Rain must stay out of an aluminium control box whose lid comes off for service. You are designing the seal between the lid and the box's rim.

Lid and rim are both 264 x 200 mm with 8 mm corner radii. The rim has a 218 x 154 mm opening in the middle. Ten threaded posts, 7.1 mm in diameter, stand up through the rim, and the lid comes to rest on them with 2 mm between lid and rim. From the centre, the posts are at (±124, 0), (±124, ±92) and (±41.3, ±92) mm. The lid's screws are only M4 and the sheets only 2 mm thick, so the seal mustn't need much force. 400 a year.

The gap is fixed at 2 mm by the posts, so the seal's free thickness sets the squeeze. I use 3 mm soft closed-cell EPDM foam, which closes by a third. It needs little force, so the thin lid isn't bowed between its screws, and nobody can crush it by overtightening. Open-cell foam would soak up rain and let it through at so light a squeeze.

It is one flat ring with the rim's outline and opening, so it has no joints to leak. The ring is 23 mm wide. The post holes are 8 mm, which lets the foam drop over the posts without catching. They lie toward the outer edge, and an unbroken band 11 mm wide runs inside them. Water that gets in along a screw is still outside the seal.

It is laser-cut from sheet, which needs no cutting die.

The model, in build123d:

```python
"""Lid gasket."""

from build123d import *

LEFT, RIGHT = 1, -1
SIDES = (LEFT, RIGHT)
BOX_WIDTH = 230
BOX_DEPTH = 166
BOX_FLANGE = 17
LID_SIZE, RIM_WINDOW = (BOX_WIDTH + 2 * BOX_FLANGE, BOX_DEPTH + 2 * BOX_FLANGE), (218, 154)
LID_X, LID_Y = (size / 2 - 8 for size in LID_SIZE)
LID_SCREWS = [(side * LID_X, 0) for side in SIDES] + [(third * LID_X / 3, way * LID_Y) for third in (-3, -1, 1, 3) for way in (-1, 1)]
GASKET = 3
thickness = GASKET
hole = 8
window = True

with BuildPart() as plate:
    with BuildSketch():
        RectangleRounded(*LID_SIZE, 8)
        with Locations(*LID_SCREWS):
            Circle(hole / 2, mode=Mode.SUBTRACT)
        if window:
            RectangleRounded(*RIM_WINDOW, 3, mode=Mode.SUBTRACT)
    extrude(amount=thickness)

result = plate.part
```
